Once a stator slot is full of wire, its mouth has to be closed so that no wire can reach the steel tooth tips or the rotor.

- Radii are from the shaft's axis. The stator's bore is at 40 mm, and nothing may stand inside it.
- The mouth is 2.4 mm wide. Behind it, at radius 41 mm, the slot is 3.76 mm wide, widening to 4.46 mm at radius 45 mm.
- Both sides of the slot are already lined, 0.25 mm thick, from radius 41 mm outward. The lining is 102 mm long, centred on a 96 mm stack.
- It goes in endwise together with the coil.
- 600 V link, 155 °C winding class, varnished afterwards.

We use 108,000 a year.

The closure is a U of 0.25 mm polyester film faced with aramid paper, folded from a strip, with its crown toward the rotor. The crown is an arc of 1.74 mm radius. It bears on the corners of the tooth tips and bulges into the mouth as far as radius 40.56 mm, so it stays 0.56 mm outside the bore.

Its legs run out to radius 45 mm inside the lining. They lie flat against it for about 2.9 mm on each side, a long path from copper to tooth tip, where a flat strip would leave only its edges against the lining. The wires press the legs outward and hold the piece in place until the varnish sets. It has the lining's length, 102 mm, so the mouth is covered 3 mm beyond the steel at both ends.

The model, in CadQuery:

```python
"""Slot wedge. A U-shaped closure, about the centre of its crown, which rests on the tooth tips; its legs lap inside the liner's."""

import cadquery as cq
from math import cos, radians, sin, tan

STACK_L = 96
SLOTS = 36
SLOT_ANGLE = 360 / SLOTS
TOOTH_W, SLOT_IN, WEDGE_CENTRE = 3.4, 41, 42.3
LINER_T = 0.25
CUFF = 3
WEDGE_LAP = 4


def slope(angle):
    return tan(radians(angle))


def polar(radius, angle):
    return (radius * cos(radians(angle)), radius * sin(radians(angle)))


def mirrored(upper):
    """An outline's corners from those above its axis of symmetry."""
    return [*upper, *[(x, -y) for x, y in reversed(upper)]]


def slot_radius(centre, inset=0):
    """Of the circle about centre that touches the slot's sides."""
    return centre * sin(radians(SLOT_ANGLE / 2)) - TOOTH_W / 2 - inset


def slot_side(x, inset=0):
    """Half the slot's width at x, between teeth of even width."""
    return x * slope(SLOT_ANGLE / 2) - (TOOTH_W / 2 + inset) / cos(radians(SLOT_ANGLE / 2))


def slot(start, inset, centre, length):
    """A slot along +X, from start to its round end about centre."""
    radius = slot_radius(centre, inset)
    x, y = polar(radius, 90 + SLOT_ANGLE / 2)
    ends = mirrored([(centre + x, y), (start, slot_side(start, inset))])
    return (
        cq.Workplane("XY", origin=(-centre, 0, 0))
        .polyline(ends)
        .threePointArc((centre - radius, 0), ends[0])
        .close()
        .extrude(length)
    )


LINER_L, WEDGE_END = STACK_L + 2 * CUFF, SLOT_IN + WEDGE_LAP

wedge = slot(WEDGE_END, LINER_T, WEDGE_CENTRE, LINER_L).cut(
    slot(WEDGE_END + 1, 2 * LINER_T, WEDGE_CENTRE, LINER_L)
)

result = wedge
```
